A furnace's inner frame stands on the thin top flanges of its base. Each of its four feet needs a support that leads the load down to the caster below. We need 240 a year.

Measure inward from the side wall's inner face, and upward from the top of the caster's steel plate:

- flange underside 168 mm up, reaching 38.5 mm inward, with a 1.5 mm inside bend at the wall;
- frame foot from 19.5 to 38.5 mm inward, centred 14 or 29 mm toward the nearer bolts;
- caster centre 40.5 mm inward, its plate from 4 to 77 mm;
- caster bolts, whose tips may stand slightly proud, 17 mm to one side of the support's middle plane and 41 mm to the other.

A foot normally brings 200 N, or 400 N when the furnace rocks on two opposite corners. Wiring shares the space, so stay close to the wall.

The load arrives up to 38.5 mm from the wall and leaves 40.5 mm from it, while the space between belongs to the wiring. So the support is a flat C standing against the wall, laser-cut from 4 mm S235 and welded to wall and caster plate.

The upright is 14 mm wide. At its head an arm 8 mm deep runs under the whole flange. With 400 N at its very tip, 24.5 mm from the upright, the arm sees 400 × 24.5 / (4 × 8² / 6) = 230 MPa. That is just under the yield of S235, 235 MPa, and the flange above shares the load.

The foot reaches 70 mm inward, well past the caster's centre, and tapers from 34 mm high at the upright to 6 mm at its toe. At the upright it sees only 400 × 26.5 / (4 × 34² / 6) = 14 MPa. The inner corners are rounded by 2 mm, and the top outer corner is cut off by 3 mm to clear the flange's bend.

The part in build123d (millimetres):

```python
"""Base rib. Leads the frame's load from the side's top flange down to a caster; x = 0 on the side wall's inner face, with inward toward -x; z = 0 on top of the caster's steel plate"""

from build123d import *

HALF = 265  # half the furnace cabinet's width and depth
FLOOR_Z = 100
BASE_TOP = 277
BASE_T = 1.5
SIDE_FLANGE_X = 225
DOUBLER_T = 6
RIB_T = 4
RIB_W = 14
RIB_FOOT = 70
RIB_TOE = 6
RIB_HAUNCH = 34
RIB_ARM = 8
BASE_H = BASE_TOP - FLOOR_Z

top, arm, relief = BASE_H - 2 * BASE_T - DOUBLER_T, SIDE_FLANGE_X + BASE_T - HALF, 2 * BASE_T
with BuildPart() as rib:
    with BuildSketch(Plane.XZ) as outline:
        Polygon((0, 0), (0, top - relief), (-relief, top), (arm, top), (arm, top - RIB_ARM), (-RIB_W, top - RIB_ARM),
                (-RIB_W, RIB_HAUNCH), (-RIB_FOOT, RIB_TOE), (-RIB_FOOT, 0), align=None)
        fillet(outline.vertices().filter_by_position(Axis.X, -RIB_W - 1, -RIB_W + 1), RIB_T / 2)
    extrude(amount=RIB_T / 2, both=True)

result = rib.part
```
